Each drum motor carries its ratings on top of its terminal box, and the sectioned exhibit also carries a ban on connecting it. The box is a painted casting, round about a level axis, 161 mm in diameter here and tapering by 1 degree a side. Measured from the end of its neck, the round wall is free from 42 to 110 mm, and for 60 degrees to each side of the top. Two holes for grooved pins of 2 mm, with 3.5 mm heads, are drilled 83.5 mm from that end, 28.5 degrees to each side of the top. The plate must stay readable in quarry dust and under water jets. 600 a year are needed.

Dust and water jets would wear or rust a painted steel plate, so this one is bare 304 stainless. At 600 a year a laser cuts outline and holes without a stamping die.

The sheet is 0.5 mm thick. Rolling it to the box's radius of about 80.5 mm strains its surface by 0.25 / 80.5 = 0.3%, which is past yield, so with some overbend it keeps its curve and the pins need not force it down. It is rolled to the radius at its middle: over its 36 mm width the box's taper changes the radius by only 0.3 mm each way.

It spans 62 degrees, about 87 mm round the box. This places each pin 3.5 mm from an end, where it holds that end down and leaves the middle free for text. The holes are 2.3 mm, which gives the 2 mm pins some play, and the 3.5 mm heads still cover them.

Dust and jets would wear off mere print, so the lettering is etched into the sheet before it is rolled, 0.1 mm deep and at least 3 mm high. It reads 400 V, three phases, 50 Hz, 6.3 A, 2.2 kW and 0.3 m/s, and on the exhibit also DO NOT CONNECT. One to a line, the exhibit's seven entries in 3 mm letters at a pitch of 5 mm take 6 x 5 + 3 = 33 of the plate's 36 mm, and the pins' heads leave about 77 mm between them. The program leaves the lettering out, since the etcher works from flat artwork.

The part in build123d (millimetres):

```python
"""Rating plate. z runs along the box's axis, from 0 at the plate's edge nearer the neck, 65.5 from the neck's end; x points to the top."""

from math import radians, tan
from build123d import *

DRAFT = tan(radians(1))
BOX_L = 111
BOX_D = 162
PLATE_Z, PLATE_W, PLATE_ARC, PLATE_T, PLATE_PIN_ANGLE = 65.5, 36, 62, 0.5, 28.5
PLATE_HOLE_D = 2.3
OUTWARD = Rot(0, 90, 0)  # lays a piece's z along the radius


def around(r, angles, z=0, facing=Location()):
    """Places on a circle about z."""
    return [Rot(0, 0, angle) * Pos(r, 0, z) * facing for angle in angles]


def outline(*corners, plane=Plane.XZ, zero=0):
    """A closed outline through (r, z) corners, with z counted from zero. A third number rounds the corner, or chamfers it if negative."""
    with BuildSketch(plane) as sketch:
        with BuildLine():
            Polyline(*[(c[0], c[1] - zero) for c in corners], close=True)
        make_face()
        for r, z, size in (c for c in corners if len(c) == 3):
            corner = sketch.vertices().sort_by_distance((r, z - zero, 0))[0]
            fillet(corner, size) if size > 0 else chamfer(corner, -size)
    return sketch.sketch


def box_radius(z):
    return BOX_D / 2 - (BOX_L - z) * DRAFT


PLATE_PINS = around(box_radius(PLATE_Z + PLATE_W / 2) + PLATE_T, (-PLATE_PIN_ANGLE, PLATE_PIN_ANGLE), PLATE_Z + PLATE_W / 2, OUTWARD)

low, high = box_radius(PLATE_Z), box_radius(PLATE_Z + PLATE_W)
with BuildPart() as plate:  # the lettering is etched 0.1 deep from flat artwork, before rolling
    revolve(outline((low, 0), (low + PLATE_T, 0), (high + PLATE_T, PLATE_W), (high, PLATE_W)).rotate(Axis.Z, -PLATE_ARC / 2), Axis.Z, PLATE_ARC)
    with Locations(*[Pos(0, 0, -PLATE_Z) * place for place in PLATE_PINS]):
        Hole(PLATE_HOLE_D / 2)

result = plate.part
```
